In a small servo motor this part holds the rear ball bearing back in its seat, so that the shaft can't creep forward and upset the encoder. The bearing's outer ring, 13 mm outside and 10.8 mm inside, stands 0.25 mm proud of the bracket's front face; with a bearing 0.12 mm narrow and a seat 0.03 mm deep, only 0.10 mm remains. Three tapped M1.6 holes lie on a 17.8 mm circle at 30°, 150° and 270°, for screws with heads 3.2 mm across and 1.3 mm high. The space is 21.6 mm across and 1.9 mm deep from that face, heads included. The shaft may be pulled forward with 14 N, and nothing may touch the bearing's inner ring or shield. Production is 20,000 a year.

A rigid plate would never reach the bracket, as the step varies from 0.25 down to 0.10 mm: it would rest on the bearing alone and put the screws' whole pull on the outer ring. So the plate itself is the spring, stamped from 0.3 mm stainless 301.

It is a flat ring, 21.2 mm outside with a 14.2 mm window, and three tongues 2.4 mm wide reach in over the bearing's outer ring. They end at its inner edge, clear of the shield. I place them midway between the screws, so that the whole span of ring bends and not just a stiff stub.

I estimate 75 N at full step, or 25 N a tongue. At the smallest step that falls to 75 × 0.10/0.25 = 30 N, still twice the pull; this needs a test. Taken as a beam 12.2 mm long between screw heads, the 3.5 mm wide ring sees some 730 MPa, hence spring-hard steel. The tongues' roots have 0.8 mm radii.

CAD program (build123d, mm):

```python
"""Bearing retainer."""

import math
from build123d import *

M16_CLEAR = 1.8
SHOULDER_D = 10.8  # bears on the outer ring only
INNER_PCD, INNER_ANGLES = 17.8, (30, 150, 270)  # the retainer's three screws
RETAINER_D, RETAINER_ID, RETAINER_T = 21.2, 14.2, 0.3
TONGUE_W, TONGUE_R = 2.4, 0.8  # only three tongues, midway between the screws, reach the bearing
POST_ANGLES = (90, 210, 330)


def polar(radius, angle):
    return radius * math.cos(math.radians(angle)), radius * math.sin(math.radians(angle))


def on_circle(diameter, angles):
    return [polar(diameter / 2, angle) for angle in angles]


INNER_HOLES = on_circle(INNER_PCD, INNER_ANGLES)


def retainer_window():
    with BuildSketch() as window:
        Circle(RETAINER_ID / 2)
        with PolarLocations(SHOULDER_D / 2, len(POST_ANGLES), POST_ANGLES[0]):
            Rectangle(RETAINER_ID, TONGUE_W, align=(Align.MIN, Align.CENTER), mode=Mode.SUBTRACT)
        fillet([v for v in window.vertices() if math.hypot(v.X, v.Y) > RETAINER_ID / 2 - 0.01 and abs(v.Y) > 0.01], TONGUE_R)
    return window.sketch


with BuildPart() as retainer:
    with BuildSketch():
        Circle(RETAINER_D / 2)
        add(retainer_window(), mode=Mode.SUBTRACT)
        with Locations(*INNER_HOLES):
            Circle(M16_CLEAR / 2, mode=Mode.SUBTRACT)
    extrude(amount=RETAINER_T)

result = retainer.part
```
